- Closes the upper part of a radiator's front, above the air duct, so that warm air does not turn back into the room.
- Datum: middle of the radiator's front face at its foot; x outward, y across, z up.
- Radiator: side flanges out to y ±730, up to z 1,640, with M6 threads at y ±718, z 1,470 and 1,600.
- Duct frame: its top edge is at z 1,345.
- A rubber seal, pressed against the building's wall, is screwed to the front: fourteen M6 in two rows at z 1,440 and 1,600, 215 apart, seven each, centred.
- The wall begins at z 1,400; below that is the open air passage.
- Load: the fan's air pressure and vibration. Damp may run down the wall.
- 60 a year.

The opening to close is wide and low, so I use one sheet of 3 mm S235, 1,460 wide and 260 high, from z 1,375 to 1,635. It reaches both side flanges and is held by two M6 at each end through holes of 6.6.

The seal's fourteen screws go into threads tapped in the sheet. 3 mm gives three turns of M6, enough for rubber, and no nuts are needed on the radiator's side, where nobody can reach.

The lower edge is folded outward by 65 and falls 6 on the way. Water from the wall drips off there, clear of the radiator. The fold also stiffens the long free edge, and it fits below the wall's edge.

Between the fold and the duct's frame a strip of about 30 stays open. It leaks a little warm air, which the duct's own flange should cover.

The part in CadQuery (millimetres):

```python
"""Apron. Closes the face above the duct; its foot is a drip edge."""

import math

import cadquery as cq

PACK_HALF_W = 700
SIDE_FLANGE = 30
FLANGE_BOLT_Y = 718
APRON_Z0, APRON_Z1, APRON_SCREW_Z = 1375, 1635, (1470, 1600)
SEAL_SCREWS = [(i * 215, z) for i in range(-3, 4) for z in (1440, 1600)]
SIDES = (-1, 1)

half = PACK_HALF_W + SIDE_FLANGE
t = 3  # sheet thickness and inside bend radius
foot_x, foot_drop = 65, 6

# Unit normal of the sloping foot, towards the inside of the bend
foot_length = math.hypot(foot_x, foot_drop)
nx, nz = foot_drop / foot_length, foot_x / foot_length
inner_z = APRON_Z0 + t * nz / (1 + nx)

section = [
    (0, APRON_Z1),
    (0, APRON_Z0),
    (foot_x, APRON_Z0 - foot_drop),
    (foot_x + t * nx, APRON_Z0 - foot_drop + t * nz),
    (t, inner_z),
    (t, APRON_Z1),
]

result = (
    cq.Workplane("XZ")
    .polyline(section)
    .close()
    .extrude(half, both=True)
    .edges(cq.selectors.NearestToPointSelector((0, 0, APRON_Z0)))
    .fillet(2 * t)
    .edges(cq.selectors.NearestToPointSelector((t, 0, inner_z)))
    .fillet(t)
    .copyWorkplane(cq.Workplane("YZ"))
    .pushPoints([(s * FLANGE_BOLT_Y, z) for s in SIDES for z in APRON_SCREW_Z])
    .circle(6.6 / 2)
    .cutBlind(t)
    .copyWorkplane(cq.Workplane("YZ"))
    .pushPoints(SEAL_SCREWS)
    .circle(6 / 2)
    .cutBlind(t)
)
```
